One removable piece closes the belly of a small camera drone and carries its tilting nose camera. Coordinates: x from the centre plane, y forward, z up from the belly's flat.
- Shell opening: x ±12.8, from y -2.6 to the open front at y 38.6, with a ledge at z 2.15 along its sides, and right across it forward of y 24.6. The shell's floor behind it is 1.2 mm thick; the battery passes at z 3.
- Pilot holes for 1.4 mm screws: (0, 35.6), and (±13.1, 41.7) in posts ending at z 9.
- Nose camera: drum faces at x ±16.4, bores 3.8 mm, axis at y 61.5, z 9. It tilts 90° and sweeps a 12.6 mm radius. Its two halves close round the pivots.
- A coil spring, 4.0 mm inside, surrounds the left pivot; its straight end crosses at x -12.2, 1.16 mm above the axis.
- Downward camera: 8 x 8 mm, barrel 5 mm, at y 9.4.
- The board above needs air.
- The floor lies at z -6. In a drop the camera pulls with 5 N.
- 100,000 a year.

The brief joins a lid and a camera fork, so I mould them as one ABS piece; the pivots then keep their place to the screws.

The plate is 2.1 mm thick with 0.1 mm of side clearance. A hook at its rear lies over the shell's floor, so three screws do the rest.

The fork's pins are 3.6 mm in the 3.8 mm bores. Beyond its shoulder the right one is 2.3 mm long; the left one is 5.1 mm, to carry the spring, and has a flat for its straight end. Shoulders on the cheeks leave the camera 0.1 mm at each side. With 5 N at 1.2 mm from its shoulder, the right pin sees 5 × 1.2 / 4.6 = 1.3 MPa.

The cheeks are cored from above to side walls of about 1.3 mm, which limits sink marks. Fourteen slots, 4 x 1 mm, let air through, but the shell's ledge covers 2.3 mm of the length of each of the six in the front row. A frame locates the downward camera, and two feet reach z -4.5, so they stay off the floor in normal standing. Two ringed dummies are decoration. Their centres stand at x ±7.5, so the 10.2 mm rings reach x ±12.6, 0.1 mm inside the plate's edges; at ±7.8 they would run 0.1 mm into the shell at each side and keep the cover from fitting.

The model, in CadQuery:

```python
"""Belly cover."""

import math
import cadquery as cq

WALL = 1.2
THIN = 1.0
DRAFT = 0.7
CLEAR_D = 1.7
WELL_D = 3.1
KEEL = 16.8
KEEL_FRONT = 38.6
COVER_W, COVER_REAR, COVER_T = 12.7, -2.5, 2.1
COVER_SCREW_Y, FORK_SCREW = 35.6, (13.1, 41.7)
RIB_PITCH, VENT_ROWS, DUMMY_AT, FLOW_Y = 3.5, (9.2, 16.9, 24.9), (7.5, 35.4), 9.4
FOOT_X, FOOT_PROFILE = (10.1, 12.4), [(17.2, 0.5), (19.5, -4.5, 1), (25.5, -4.5, 2), (29.4, 0.5)]
TILT_Y = 61.5
TILT_Z = 9
CHEEK_IN, CHEEK_OUT, CHEEK_R, TRUNNION_D = 17.2, 24.4, 6.9, 3.6
DRUM_X = 16.4
MODULE_W = 8
BARREL_D = 5
SPRING_D = 0.3
SPRING_X, SPRING_FLAT, SPRING_POST_X = -12.2, 1, -11.4


def lean(height, draft=DRAFT):
    return abs(height) * math.tan(math.radians(draft))


def polar(radius, degrees, about=(0, 0)):
    return about[0] + radius * math.cos(math.radians(degrees)), about[1] + radius * math.sin(math.radians(degrees))


def flipped(points):
    return [(-p[0], *p[1:]) for p in reversed(points)]


def both(half):
    """The whole plan from its right half."""
    return [*half, *flipped([p for p in half if p[0]])]


def pair(points):
    """Each place and its mirror image."""
    return [(side * p[0], *p[1:]) for p in points for side in (1, -1)]


def rectangle(x0, x1, y0, y1, r=0):
    return [(x0, y0, r), (x1, y0, r), (x1, y1, r), (x0, y1, r)]


def outline(points, inset=0, z=0):
    """A wire at height z through anticlockwise corners (x, y, radius), moved in by inset."""
    spots, count = [cq.Vector(p[0], p[1], z) for p in points], len(points)
    ways = [(spots[(k + 1) % count] - spots[k]).normalized() for k in range(count)]
    corners = []
    for k, point in enumerate(points):
        before, after = ways[k - 1], ways[k]
        inward = cq.Vector(-before.y - after.y, before.x + after.x, 0) * (1 / (1 + before.dot(after)))
        at, turn = spots[k] + inward * inset, math.atan2(before.cross(after).z, before.dot(after))
        if len(point) < 3 or not point[2]:
            corners.append([at])
            continue
        radius = max(point[2] - math.copysign(1, turn) * inset, 0.2)
        reach, rise = radius * math.tan(abs(turn) / 2), math.copysign(radius / math.cos(turn / 2) - radius, turn)
        corners.append([at - before * reach, at + inward.normalized() * rise, at + after * reach])
    edges = []
    for corner, following in zip(corners, corners[1:] + corners[:1]):
        if len(corner) > 1:
            edges.append(cq.Edge.makeThreePointArc(*corner))
        edges.append(cq.Edge.makeLine(corner[-1], following[0]))
    return cq.Wire.assembleEdges(edges)


def prism(points, z0, z1, draft=0, inset=0):
    """An outline drawn at z0 and extruded to z1, narrowing by the draft."""
    if draft:
        return cq.Solid.makeLoft([outline(points, inset, z0), outline(points, inset + lean(z1 - z0, draft), z1)], True)
    return cq.Solid.extrudeLinear(outline(points, inset, z0), [], cq.Vector(0, 0, z1 - z0))


def block(x0, x1, y0, y1, z0, z1):
    return cq.Workplane().box(x1 - x0, y1 - y0, z1 - z0, centered=False).translate((x0, y0, z0))


def rounds(places, d, z0, z1):
    """Rounds of diameter d from z0 to z1."""
    return cq.Workplane("XY", origin=(0, 0, z0)).pushPoints(places).circle(d / 2).extrude(z1 - z0)


def rod(x0, x1, d):
    """A rod on the tilt axis."""
    return cq.Workplane("YZ", origin=(x0, TILT_Y, TILT_Z)).circle(d / 2).extrude(x1 - x0)


def twin(solid):
    """A solid and its mirror image on the left."""
    return cq.Workplane().newObject([solid, solid.mirror("YZ")])


FORK_BACK = [(KEEL_FRONT + 0.6, TILT_Z), (KEEL_FRONT + 0.3, COVER_T)]


def fork_plan(chamfered):
    """The fork seen from below; its outer edge is chamfered toward the belly."""
    c, rear = 1.9 * chamfered, KEEL_FRONT + 0.15
    return both([(KEEL - 0.5 - c, rear), (17.2 - c, 44, 12), (20.2 - c, 52, 12), (CHEEK_OUT - c, 57.5, 5), (CHEEK_OUT - c, 65.5), (CHEEK_OUT - c - 3, 70.5), (CHEEK_IN, 70.5), (CHEEK_IN, 54.5, 8), (16.3, 50.3, 5), (10.8, 43.4, 5)])


rear, top = KEEL_FRONT + 0.15, TILT_Z + CHEEK_R

# Fork: its plan, trimmed to its side view
fork = cq.Solid.makeLoft(
    [
        outline(fork_plan(True), 0.16, -0.5),
        outline(fork_plan(False), 0.09, 4),
        outline(fork_plan(False), 0, TILT_Z),
        outline(fork_plan(False), 0.12, top + 1),
    ],
    True,
)
side_view = (
    cq.Workplane("YZ")
    .polyline([(TILT_Y, top), (54, top), (47, TILT_Z), *FORK_BACK, (rear - 1, COVER_T), (rear - 1, 0), (40.7, 0), (43.6, 1.3), (TILT_Y, TILT_Z - CHEEK_R)])
    .threePointArc((TILT_Y + CHEEK_R, TILT_Z), (TILT_Y, top))
    .close()
    .extrude(30, both=True)
)
cover = (
    cq.Workplane(obj=fork)
    .intersect(side_view)
    .cut(twin(prism([(18.3, 52.5, 0.5), (19.2, 52.5, 0.5), (23.1, 58, 2), (23.1, 65, 0.8), (18.5, 65, 0.8), (18.5, 55, 3)], top + 0.1, 4.8, DRAFT)))
    .cut(twin(prism([(13.6, 45, 0.4), (16.2, 45, 0.4), (17.3, 48, 0.4), (16, 48, 0.4)], top, 5.4, DRAFT)))
    .cut(cq.Workplane(obj=prism(rectangle(-10, 10, FORK_BACK[0][0] + THIN, 42.2, 0.5), TILT_Z + 0.1, 2.2, 1)))
    .union(twin(rod(CHEEK_IN + 0.5, DRUM_X + 0.1, TRUNNION_D + 2.4).val()))
    .union(rod(CHEEK_IN, CHEEK_IN - 3, TRUNNION_D))
    .union(rod(-CHEEK_IN, SPRING_POST_X, TRUNNION_D))
    .cut(block(SPRING_X - SPRING_D, SPRING_POST_X + 1, TILT_Y - 3, TILT_Y + 3, TILT_Z + SPRING_FLAT, top))  # flat for the spring's tang
)

# Plate with its hook, sunk ribbed panel and vents
panel = cq.Workplane("YZ").polyline([(-0.2, -0.1), (32.8, -0.1), (29.4, 0.7), (3.6, 0.7)]).close().extrude(9.7, both=True)
ribs = cq.Workplane("XY", origin=(0, 16.8, -1)).rarray(RIB_PITCH, 1, 5, 1).slot2D(30, 0.8, 90).extrude(2.1)
vents = (
    cq.Workplane()
    .pushPoints([(RIB_PITCH * (k - 2.5), y) for k in range(6) for y in VENT_ROWS if y != VENT_ROWS[0] or k in (0, 5)])
    .slot2D(4, 1, 90)
    .extrude(COVER_T)
)
blind_vents = cq.Workplane().pushPoints(pair([(1.5 * RIB_PITCH, VENT_ROWS[0])])).slot2D(4, 1, 90).extrude(COVER_T - THIN)
grooves = cq.Workplane("YZ", origin=(-2.8, 0, 0)).pushPoints([(-1.5, -0.1), (-0.5, -0.1)]).circle(0.35).extrude(5.6)
cover = (
    cover.union(block(-COVER_W, COVER_W, COVER_REAR, rear + 0.6, 0, COVER_T))
    .union(block(-2.8, 2.8, COVER_REAR - 1.6, COVER_REAR + 1.2, WALL + 0.1, 2.5))
    .cut(panel)
    .cut(ribs)
    .cut(vents)
    .cut(blind_vents)  # blind, as the camera's seat stands behind them
    .cut(grooves)  # thumbnail grooves
    .cut(rounds([(-10.6, -0.7)], 1.2, -1, COVER_T))  # small hole for looks; only the battery lies behind it
)

# Rings: two dummies, kept inside the plate's edges, and the bezel of the downward camera
dummies = pair([DUMMY_AT])
frame = MODULE_W / 2 + 0.1
rim = frame + THIN
cover = (
    cover.union(rounds(dummies, 10.2, 1.2, -1))
    .cut(rounds(dummies, 8.2, -0.05, -2))
    .union(rounds(dummies, 6.4, 1.2, -0.5))
    .cut(rounds(dummies, 3.4, -0.1, -2))
    .cut(rounds([polar(2.45, 60 * k, at) for at in dummies for k in range(6)], 0.8, -1, -0.25))
    .union(rounds([(0, FLOW_Y)], 9.2, 1.5, -0.7))
    .cut(rounds([(0, FLOW_Y)], 6.6, -1, 0.4))
    .union(block(-rim, rim, FLOW_Y - rim, FLOW_Y + rim, COVER_T - 0.1, COVER_T + 1.5))
    .cut(block(-frame, frame, FLOW_Y - frame, FLOW_Y + frame, COVER_T, COVER_T + 2))
    .cut(rounds([(0, FLOW_Y)], BARREL_D + 0.2, -1, COVER_T))
)

# Feet, and wells for screw heads with the clearance holes beyond their seats
foot = prism(FOOT_PROFILE, *FOOT_X).moved(cq.Location(cq.Plane.named("YZ")))
foot = foot.intersect(prism(rectangle(*FOOT_X, 14, 32), 0.6, -6, 2, 0.02))
seat, mouth = TILT_Z - WALL, -1.5
well = cq.Solid.makeCone(WELL_D / 2, WELL_D / 2 + lean(seat - mouth), seat - mouth, cq.Vector(*FORK_SCREW, seat), cq.Vector(0, 0, -1))
cover = (
    cover.union(twin(foot))
    .cut(twin(well))
    .cut(rounds(pair([FORK_SCREW]), CLEAR_D, seat, seat + WALL + 0.1))
    .cut(rounds([(0, COVER_SCREW_Y)], WELL_D, -1, COVER_T - THIN))
    .cut(rounds([(0, COVER_SCREW_Y)], CLEAR_D, -1, COVER_T))
)

result = cover
```
